- One of two side plates that carry the shafts of an electric hand's drive, fingers and thumb.
- Datum: the motor axis at the plate's inner face; x to the back of the hand, y to the fingertips.
- Drive housing: its end face lies on the inner face, with M2.5 screws at (±17, 0) and 2 mm dowels at (±8, -13).
- Pinion bearing at (0, 0): 11 mm outside, 4 mm wide, flange 12.5 x 1 mm.
- Countershaft bearing at (0, 19.8): 16 mm outside, 5 mm wide, flange 18 x 1 mm, loaded with 440 N.
- Finger shaft at (14, 39) and thumb shaft at (-30, 34), up to 400 N each. Both are 5 mm and run in flanged bushes, 7 mm outside and 4 mm long.
- The wrist plate lies at y = -16.5.
- All loads act in the plate's plane. A glove covers it.
- Yearly need: 400.

Four parallel shafts have to keep their centres, so I bore all the seats in one clamping. The plate is milled from 6061, 4 mm thick to match the bushes.

Each ball bearing gets a 1 mm recess for its flange on the inner face and a 3 mm reamed seat behind it. The flange sets the depth. The larger bearing stands 1 mm out of the far side, which does no harm. At 440 N its seat sees 440 / (16 × 3) = 9 MPa. The finger and thumb bushes see up to 400 / (5 × 4) = 20 MPa, which suits bronze. Between the two flange recesses 4 mm of metal remains.

The outline is a row of arcs round the holes. It leaves 4 mm round the finger bush and 3 mm round the thumb's, with hollows of 12 mm radius between them to save weight. The lower edge stops 0.2 mm short of the wrist plate, so the dowels alone locate the cheek.

The part in build123d (millimetres):

```python
"""Right cheek. The z axis is the motor axis; the plate's inner face lies at z = 23.2, not at 0, and its outer face at 27.2."""

from collections import namedtuple
from math import acos, atan2, copysign, cos, degrees, dist, radians, sin, tan
from build123d import *

PITCH = {2: 0.4, 2.5: 0.45, 3: 0.5, 4: 0.7, 5: 0.8, 6: 1}
CLEARANCE = {2: 2.4, 2.5: 2.9, 3: 3.4, 4: 4.5, 5: 5.5, 6: 6.6}
LEAD_IN = 0.3
SLIP_WASHER = 0.5
Bearing = namedtuple("Bearing", "bore outside width inner_ring flange")
F694, F625, FLANGE_T = Bearing(4, 11, 4, 6.2, 12.5), Bearing(5, 16, 5, 7.6, 18), 1
UP = (0, 0, 1)
Holes = namedtuple("Holes", "kind d at along depth blind", defaults=(False,))


def polar(radius, angle, about=(0, 0)):
    return about[0] + radius * cos(radians(angle)), about[1] + radius * sin(radians(angle))


def bearing_to(a, b):
    return degrees(atan2(b[1] - a[1], b[0] - a[0]))


def level(points, z):
    return [(*point, z) for point in points]


CUP_H = 24
PLATE_T = 3
PLATE_Z = CUP_H + SLIP_WASHER
DRIVE_HEIGHT = 44
FOOT = PLATE_Z + PLATE_T - DRIVE_HEIGHT
RIGHT = 23.2
CHEEK_T = 4
KNUCKLE, THUMB_PIVOT = (14, 39), (-30, 34)
FAST_MODULE, FAST_PINION, FAST_WHEEL = 0.6, 14, 52  # gear train
COUNTER = (0, FAST_MODULE * (FAST_PINION + FAST_WHEEL) / 2)
CHEEK_SCREWS, CHEEK_DOWELS = [(-17, 0), (17, 0)], [(-8, -13), (8, -13)]
CHEEK_OUTLINE = [(11, FOOT + 5.2, 5), (15.5, -1, 5), (32.5, 20, -12), (*KNUCKLE, 7.5), (-6, 48, -12), (*THUMB_PIVOT, 6.5), (-32.5, 10, -12), (-15.5, -1, 5),
                 (-11, FOOT + 5.2, 5)]
BUSH_D = 7


def bearing_seat(bearing, at, z, along):
    """A glued seat, with a step for the bearing's flange."""
    return [Holes("ream", bearing.outside + 0.03, [(*at, z + along[2] * FLANGE_T)], along, CHEEK_T - FLANGE_T),
            Holes("flat", bearing.flange + 0.5, [(*at, z)], along, FLANGE_T, True)]


RIGHT_CHEEK_HOLES = [Holes("ream", BUSH_D, level((KNUCKLE, THUMB_PIVOT), RIGHT), UP, CHEEK_T),
                     *bearing_seat(F625, COUNTER, RIGHT, UP), *bearing_seat(F694, (0, 0), RIGHT, UP),
                     Holes("drill", CLEARANCE[2.5], level(CHEEK_SCREWS, RIGHT), UP, CHEEK_T), Holes("ream", 2.02, level(CHEEK_DOWELS, RIGHT), UP, CHEEK_T)]


def corners(points):
    """A closed outline as (start, middle of an arc or None, end). A third number is a corner's chamfer, or below 0 its radius."""
    cuts = []
    for before, here, after in zip(points[-1:] + points[:-1], points, points[1:] + points[:1]):
        p, size = Vector(*here[:2]), here[2] if len(here) > 2 else 0
        a, b = (Vector(*before[:2]) - p).normalized(), (Vector(*after[:2]) - p).normalized()
        half = radians(a.get_angle(b)) / 2
        back = size if size >= 0 else -size / tan(half)
        cuts.append((p + a * back, p + (a + b).normalized() * (-size / sin(half) + size) if size < 0 else None, p + b * back))
    runs = [run for cut, following in zip(cuts, cuts[1:] + cuts[:1]) for run in (cut, (cut[2], None, following[0]))]
    return [run for run in runs if (run[0] - run[2]).length > 1e-6]


def face_of(runs):
    face = Face(Wire([Edge.make_line(a, b) if middle is None else Edge.make_three_point_arc(a, middle, b) for a, middle, b in runs]))
    return face if face.normal_at().Z > 0 else -face


def outline(points):
    return face_of(corners(list(points)))


def by_radius(profile):
    return [(d / 2, *rest) for d, *rest in profile]


def lathe_section(profile):
    """The half section of a turned piece from its (diameter, z, chamfer) corners."""
    return Plane.XZ * outline(by_radius(profile))


def belt(circles):
    """The outline that runs anticlockwise round circles (x, y, radius); a radius below 0 is a hollow."""
    normals = [bearing_to(a, b) - degrees(acos(min(1, max(-1, (a[2] - b[2]) / dist(a[:2], b[:2]))))) for a, b in zip(circles, circles[1:] + circles[:1])]
    runs = []
    for k, (x, y, r) in enumerate(circles):
        enter, leave, following = normals[k - 1], normals[k], circles[(k + 1) % len(circles)]
        sweep = (leave - enter) % 360 if r > 0 else -((enter - leave) % 360)
        runs += [[polar(r, enter + sweep * part, (x, y)) for part in (0, 0.5, 1)], [polar(r, leave, (x, y)), None, polar(following[2], leave, following)]]
    return face_of([run for run in runs if dist(run[0], run[2]) > 1e-5])


def pad(face, start, end, plane=Plane.XY, mode=Mode.ADD, taper=0):
    extrude(plane.offset(start) * face, amount=abs(end - start), dir=plane.z_dir * copysign(1, end - start), taper=taper, mode=mode)


def core_depth(holes):
    """How deep a blind hole is drilled, past its thread or its reamed length."""
    return holes.depth + (1.5 * PITCH[holes.d] + 0.3 if holes.kind == "tap" else 0.6 if holes.kind == "ream" else 0)


def bore_holes(*groups):
    for holes in groups:
        kind, d, depth = holes.kind, holes.d, holes.depth
        if kind == "sunk":
            wall = [(2.24 * d, -1), (2.24 * d, 0), (CLEARANCE[d], (2.24 * d - CLEARANCE[d]) / 2), (CLEARANCE[d], depth)]
        elif kind == "ream" and d >= 4:
            wall = [(d + 2 * LEAD_IN, 0), (d, LEAD_IN), (d, depth)]
        else:
            wall = [(d, 0), (d, depth)]
        if holes.blind and kind in ("tap", "ream"):
            core = d - PITCH[d] if kind == "tap" else d - 0.2
            wall += [(core, depth), (core, core_depth(holes))]
        tool = Solid.revolve(lathe_section([(0, wall[0][1]), *wall, (0, wall[-1][1])]), 360, Axis.Z)
        add([Plane(at, z_dir=holes.along).location * tool for at in holes.at], mode=Mode.SUBTRACT)


with BuildPart() as cheek:
    pad(belt(CHEEK_OUTLINE), RIGHT, RIGHT + CHEEK_T)
    bore_holes(*RIGHT_CHEEK_HOLES)

result = cheek.part
```
